Fork for the trailing wheel that carries a mower's tail. Datum: the swivel axis; z from the ground.

- Stem: steel, 7.9 mm, its lower end at z 78, knurled from z 79 to 92. A 12 mm collar begins at z 99. Fork and stem must never part.
- The swivel's housing ends at z 95, with a 12 mm shaft seal in its mouth. The fork can drop 6 mm from here.
- Wheel: 70 mm across and 30 mm wide, hub 35.4 mm long.
- Wheel pin: 6 mm, with 44.4 mm from its head to the clip's groove.
- Fork and wheel together must swing within 63 mm of the axis, where the blade shield begins.
- A root pushes back on the wheel pin with up to 130 N; the tail rests on it with up to 40 N.
- Wet grass, soil, hose jets. 60,000 a year.

The swing limit sets the trail. With the pin 24 mm behind the axis, the wheel's edge swings at about 60 mm, which leaves 3 mm to the shield.

The stem's grip is the critical place. The root's 130 N acts 53 mm below the middle of the grip and makes 6.9 N m. The tail's 40 N acts 24 mm behind the axis and adds 1.0 N m. Over 21 mm of grip these 7.9 N m become a pair of forces of about 560 N, or 6.8 MPa on average on the plastic, which PA6-GF30 takes easily. The fork is moulded round the knurl, so no fastener can work loose. Three ribs lead from the hub into the crown, the longest toward the wheel.

The legs are 46 mm long at the crown and narrow toward the pin. They are about 4 mm thick there and 44 mm apart outside, which suits the pin. The wheel's hub keeps 0.8 mm of play.

The mould opens along the stem, and one slide forms both bores of 6.15 mm. Above z 94 it also needs two jaws that part sideways: the fork's neck is only 11.4 to 11.6 mm across there, and the stem's 12 mm collar above it can't pass through a solid mould half.

The model, in CadQuery:

```python
"""Caster fork."""

import math
import cadquery as cq

LINK_WIDTH, CHEEK_WIDTH, PIN_D = 44, 36, 6
CASTER_TRAIL = 24
CASTER_D = 70
CASTER_BEARINGS, STEM_D, STEM_PLAY = (108, 133), 8, 0.1  # the greased stem slides in both bearings
FORK_TOP = 94


def tan(degrees):
    return math.tan(math.radians(degrees))


def slab(width, z0, z1, draft):
    """A long bar along x that has this width at z0, and narrows toward z1."""
    a, b = width / 2, width / 2 - tan(draft) * abs(z1 - z0)
    return cq.Workplane("YZ").polyline([(-a, z0), (a, z0), (b, z1), (-b, z1)]).close().extrude(60, both=True)


def turned(*profile):
    """A body of revolution about z from corners (r, z)."""
    return cq.Workplane("XZ").polyline(profile).close().revolve(360, (0, 0), (0, 1))


def across(profile, y):
    """A side view (x, z) drawn out along y, to both sides."""
    return cq.Workplane("XZ").polyline(profile).close().extrude(y, both=True)


STEM_Z, STEM_COLLAR = CASTER_D + 8, 12
COLLAR_FOOT = CASTER_BEARINGS[0] - 9  # the seal's lip stays on the stem's collar as this drops

crown, axle, collar = CASTER_D + 4, CASTER_D / 2, FORK_TOP
leg = [(-CASTER_TRAIL - 7, axle - 8), (-CASTER_TRAIL + 5, axle - 8), (10, crown + 1), (-CASTER_TRAIL - 12, crown + 1)]
fork = (
    across(leg, 30)
    .edges("|Y").edges("<Z").fillet(6)
    .intersect(slab(LINK_WIDTH + 0.7, crown, axle - 10, 0.5))
    .cut(slab(CHEEK_WIDTH - 0.5, crown, axle - 11, -0.5))
)

x0, x1 = -CASTER_TRAIL - 12, 11
plate = cq.Sketch().rect(x1 - x0, LINK_WIDTH + 0.7).vertices().fillet(1)
fork = fork.union(
    cq.Workplane("XY", origin=((x0 + x1) / 2, 0, crown)).placeSketch(plate).extrude(4, taper=2)
)

boss_r, tip_r = 15.5 / 2, (STEM_COLLAR - 0.4) / 2
fork = fork.union(turned(
    (0, crown + 1),
    (boss_r, crown + 1),
    (boss_r - tan(1) * (collar - crown - 1), collar),
    (tip_r - tan(1), collar),
    (tip_r - tan(1) * (COLLAR_FOOT - collar + 1), COLLAR_FOOT),
    (0, COLLAR_FOOT),
))

for angle, reach in ((180, 32), (90, 20), (270, 20)):
    rib = across([(5, crown + 3), (reach, crown + 3), (reach - 1, crown + 5), (5, collar - 2)], 2)
    rib = rib.intersect(slab(3, crown, collar, 1))
    fork = fork.union(rib.rotate((0, 0, 0), (0, 0, 1), angle))

r = (STEM_D - STEM_PLAY) / 2
stem = turned((0, STEM_Z), (r - 0.6, STEM_Z), (r, STEM_Z + 0.6), (r, COLLAR_FOOT + 1), (0, COLLAR_FOOT + 1))
fork = fork.cut(stem)  # moulded round its knurled end

cross_pin = cq.Workplane("XZ").center(-CASTER_TRAIL, axle).circle((PIN_D + 0.15) / 2).extrude(30, both=True)
result = fork.cut(cross_pin)
```
